Three hubs on small keyed shafts in a robot must be kept from sliding off. The same part goes on each.

- Shaft: 8 mm, with an M3 thread in its end.
- Hub: 8 mm bore, its face standing 0.2 mm past the shaft's end. The 2 mm keyway reaches 5 mm from the axis.
- Screw: M3 x 8, head 5.5 mm across, clamping with about 2 kN.
- Room: the tightest recess is 13 mm across.
- Working thrust about 50 N, up to 5,400 rpm, some in grease.
- 3,000 a year, three per robot.

An M3 head is smaller than the 8 mm bore, so by itself it would sink in and bear on the shaft instead of the hub. A plain disc bridges the gap. At 12 mm across it drops into the 13 mm recess and covers the keyway, so the key can't creep out either.

I cut it from 1.9 mm S235. Under 2 kN the shear round the screw head is 2,000 / (π × 5.5 × 1.9) = 61 MPa, and about 6 mm of thread is left in the shaft. Bending over the bore is the harder load. From the middle of the head's seat to the bore's edge is 1.8 mm, which puts 2,000 × 1.8 / π = 1,146 N mm on the section through the hole. At a yield of 235 MPa that section bears 235 × (12 − 3.4) × 1.9² / 4 = 1,824 N mm, 1.6 times as much. The hole's edge may yield a little as the screw is tightened, but the disc holds. The hole is 3.4 mm, normal clearance for M3.

Laser cutting needs no tool. Tumbling takes off the burr, so the disc lies flat on the hub, and zinc keeps it from rusting before assembly.

The part in FreeCAD (millimetres):

```python
"""End washer."""

import FreeCAD as App
import Part
from FreeCAD import Vector

END_WASHER = (12, 1.9)
CLEAR = 3.4  # M3

diameter, thickness = END_WASHER
washer = Part.makeCylinder(diameter / 2, thickness)
hole = Part.makeCylinder(CLEAR / 2, thickness + 2, Vector(0, 0, -1))

result = washer.cut(hole)
Part.show(result)
```
